The robot's control panel is painted steel that operators touch with resin on their gloves and wipe down with alcohol. It needs a coloured, wipeable face.

The sloping panel is 404 mm wide and 120.2 mm from crest to foot. It is bent at both, with an outer radius of 3 mm. From the middle of the crest, x to the right and y up the slope, its openings are:

- two of 22.3 mm at (-144, -43) and (-144, -83), the upper for the red emergency stop, whose head is 34 mm across, and the lower for the start button, with bezels 29 and 25 mm across;
- one of 96.6 x 71.6 mm, with 1 mm corners, centred at (97, -61.5), for a touch screen with a glass of 96 x 71 mm;
- three of 3.2 mm at x = 38, y = -50, -63.5 and -77, for lamps of 2.6 mm;
- four of 4.2 mm at x = 29 and 155, y = -23.5 and -99.5, filled by the screen's posts, which are pressed in flush with the steel.

Screen and lamps stand 0.25 mm above the steel and should end flush. Yearly need: 300.

A self-adhesive PET film stands up to wiping and needs no fasteners. At 0.25 mm it ends flush with the screen's glass and the lamps, so resin finds no step there. A gap of 0.3 mm is left all round the glass and each lamp. Open, it would hold resin and let alcohol behind the panel, so it is filled flush with neutral-curing silicone sealant once the screen is in. To change the screen, the sealant is cut through and renewed.

The film is 399 x 115.2 mm, which leaves a margin of 2.5 mm all round. At crest and foot the bends take up 1.25 mm of the slope, so the film lies wholly on the flat and its edges are not bent up. The lower corners have a radius of 7 mm and the upper ones 2 mm.

Its openings repeat those of the steel, except for the four at the screen's posts, which it covers. The button bezels cover the cut edges of the two round holes and clamp the film there. An emergency stop needs a yellow background to be found at once, and a film of one colour would give it none. So a yellow disc 50 mm across is printed round the upper hole: 8 mm of it show all round the red head, and it stays 2.5 mm clear of the start button's bezel. The print lies on the back of the clear film, where wiping doesn't wear it. Laser cutting makes all openings and the outline in one pass, without a die to pay for at 300 a year.

The part in build123d (millimetres):

```python
"""Overlay."""

from functools import cache
from math import sqrt
from build123d import *

X, Y, Z = Vector(1, 0, 0), Vector(0, 1, 0), Vector(0, 0, 1)
HALF = 202
DECK = 127
LIP = 42
SLOPE = (DECK - LIP) * sqrt(2)
OVERLAY_T, OVERLAY_MARGIN = 0.25, 2.5
STOP_AT, START_AT, BUTTON_HOLE = (-144, -43), (-144, -83), 22.3  # IEC 60947-5-1 mounting hole
SCREEN_AT, SCREEN = (97, -61.5), (96, 71)
LAMPS = [(-59, k * 13.5 - 2) for k in (-1, 0, 1)]  # from the screen's middle


def outline(corners):
    """A flat face through corners (a, b) or (a, b, radius)."""
    with BuildSketch(mode=Mode.PRIVATE) as sketch:
        Polygon(*[c[:2] for c in corners], align=None)
        for c in corners:
            if len(c) > 2 and c[2]:
                fillet(sketch.vertices().sort_by_distance((*c[:2], 0))[0], c[2])
    return sketch.sketch


def mirrored(half):
    """The whole of an outline that is symmetric about a = 0."""
    return half + [(-c[0], *c[1:]) for c in reversed(half)]


SECTION = {"x": Plane.YZ, "y": Plane.XZ, "z": Plane.XY}  # corners are (y, z), (x, z) and (x, y)


def sweep_along(axis, face, span, mode=Mode.ADD):
    way = {"x": X, "y": Y, "z": Z}[axis]
    extrude(Location(way * min(span)) * (SECTION[axis].location * face), abs(span[1] - span[0]), dir=way, mode=mode)


def prism(axis, corners, span, mode=Mode.ADD):
    sweep_along(axis, outline(corners), span, mode)


def shifted(points, origin):
    return [(origin[0] + a, origin[1] + b) for a, b in points]


def panel_openings():
    """Buttons, lamps and screen, as they are cut through the front panel and its overlay."""
    with BuildSketch(mode=Mode.PRIVATE) as sketch:
        with Locations(STOP_AT, START_AT):
            Circle(BUTTON_HOLE / 2)
        with Locations(*shifted(LAMPS, SCREEN_AT)):
            Circle(1.6)
        with Locations(SCREEN_AT):
            RectangleRounded(SCREEN[0] + 0.6, SCREEN[1] + 0.6, 1)
    return sketch.sketch


@cache
def make_overlay():
    """Self-adhesive polyester film on the sloping panel."""
    # Printed on its back, with a yellow disc of 50 round the emergency stop; the gaps round glass and lamps are sealed once the screen is in
    edge, top, bottom = HALF - OVERLAY_MARGIN, -OVERLAY_MARGIN, OVERLAY_MARGIN - SLOPE
    with BuildPart() as film:
        prism("z", mirrored([(edge, bottom, 7), (edge, top, 2)]), (0, OVERLAY_T))
        extrude(panel_openings(), OVERLAY_T, dir=Z, mode=Mode.SUBTRACT)
    return film.part


result = make_overlay()
```
